Design the cap that holds two ball bearings in the top housing of a vertical lifting screw. Heights count from the housing's top face.

The housing's bore is 35, 30 deep. The bearings, 35 outside and 11 wide each, stand on its floor; each may be 0.25 narrow. Clamp the outer rings only. A lock nut of 25 diameter turns with the screw and reaches 4 above the face. The housing offers four M4 threads on a 47 circle. Its own screw heads begin at 65 diameter, and a pulley hub of 38 diameter turns from height 6 upward.

Normally the screw hangs and loads the floor. If the lift drives down on to its buffer, the screw pushes the cap upward with 4,100 N. 200 a year, indoors, greased.

The rings must be clamped without play, so the cap may touch the bearings but never the housing. The bearings leave 8 mm of bore. The spigot is 8.8 long, so the flange stands 0.8 clear, and still 0.3 with two narrow bearings.

The spigot is 34.8 outside, to enter the bore freely, and 29 inside, which leaves 2 mm round the lock nut and presses on the outer ring alone. The flange is 60 across and 4 thick. Countersunk screws keep its top flush, 1.2 below the turning hub.

The upward push takes 1,025 N from each M4 screw. The screws must be tightened beyond that, or the rings come loose, and as the flange stands clear, their whole pull bends it. At 1.5 N m each pulls about 1.5 / (0.2 × 0.004) = 1,875 N, or 214 MPa, and all four 7,500 N. The flange bends over 6.1 mm between screws and spigot: 45,750 N mm / 292 mm³ = 157 MPa. Even with the whole push on top, 11,600 N, it is 242 MPa. C45 yields at about 300 MPa and bears that. The usual 3 N m for M4 would alone make 313 MPa and could bend the flange for good, so the drawing must state 1.5 N m, with threadlocker. All faces are round, so it is turned in two chuckings, then drilled.

CAD program (build123d, mm):

```python
"""Thrust cap. Its spigot clamps the outer rings; its flange stands clear of the housing.

z = 0 is the flange's underside, 0.8 above the housing's top face."""

import math
from build123d import *

HEAVY = 15
FACING = 1  # what is milled off a seat
HEAD_Z = 1450
HEAD_TOP = HEAD_Z + HEAVY
THRUST_D = 35
THRUST_W = 11
HOUSING_FLANGE_T = 6
HOUSING_DROP = 29
HOUSING_LIP = 5
CAP_D, CAP_T, CAP_PCD, BEARING_RELIEF = 60, 4, 47, 29
CAP_GAP = 0.8
HOUSING_Z = HEAD_TOP - FACING
CAP_Z = HOUSING_Z + HOUSING_FLANGE_T + CAP_GAP
THRUST_Z = HOUSING_Z - HOUSING_DROP + HOUSING_LIP
CLEAR = {3: 3.4, 4: 4.5, 5: 5.5, 6: 6.6, 8: 9, 10: 11}
LEAD_IN = 0.5
UP = (0, 0, 1)
HIGH = (Align.CENTER, Align.CENTER, Align.MAX)


def seat(point, way, x_dir=None):
    """A place whose z points along way."""
    return Plane(origin=point, x_dir=x_dir, z_dir=way).location


def level(points, z, way=UP):
    return [seat((x, y, z), way) for x, y in points]


def circle(pcd, count, start=0, about=(0, 0)):
    turns = [math.radians(start + 360 * k / count) for k in range(count)]
    return [(about[0] + pcd / 2 * math.cos(t), about[1] + pcd / 2 * math.sin(t)) for t in turns]


def drill(places, d, depth):
    with Locations(*places):
        Cylinder(d / 2, depth, align=HIGH, mode=Mode.SUBTRACT)


def countersink(places, d, depth):
    drill(places, CLEAR[d], depth)
    with Locations(*places):
        Cone(0.5 * d, 1.12 * d, 0.62 * d, align=HIGH, mode=Mode.SUBTRACT)


def section(profile):
    """Half the section of a round piece, from (radius, height) points."""
    with BuildSketch(Plane.XZ) as half:
        Polygon(*profile, align=None)
    return half.sketch


CAP_SCREWS = circle(CAP_PCD, 4)
THRUST_TOP = THRUST_Z + 2 * THRUST_W


def thrust_cap_profile():
    r, bore, low = (THRUST_D - 0.2) / 2, BEARING_RELIEF / 2, THRUST_TOP - CAP_Z
    return [(bore, low), (r - LEAD_IN, low), (r, low + LEAD_IN), (r, 0), (CAP_D / 2, 0), (CAP_D / 2, CAP_T), (bore, CAP_T)]


with BuildPart() as cap:
    revolve(section(thrust_cap_profile()), Axis.Z)
    countersink(level(CAP_SCREWS, CAP_T), 4, CAP_T)

result = cap.part
```
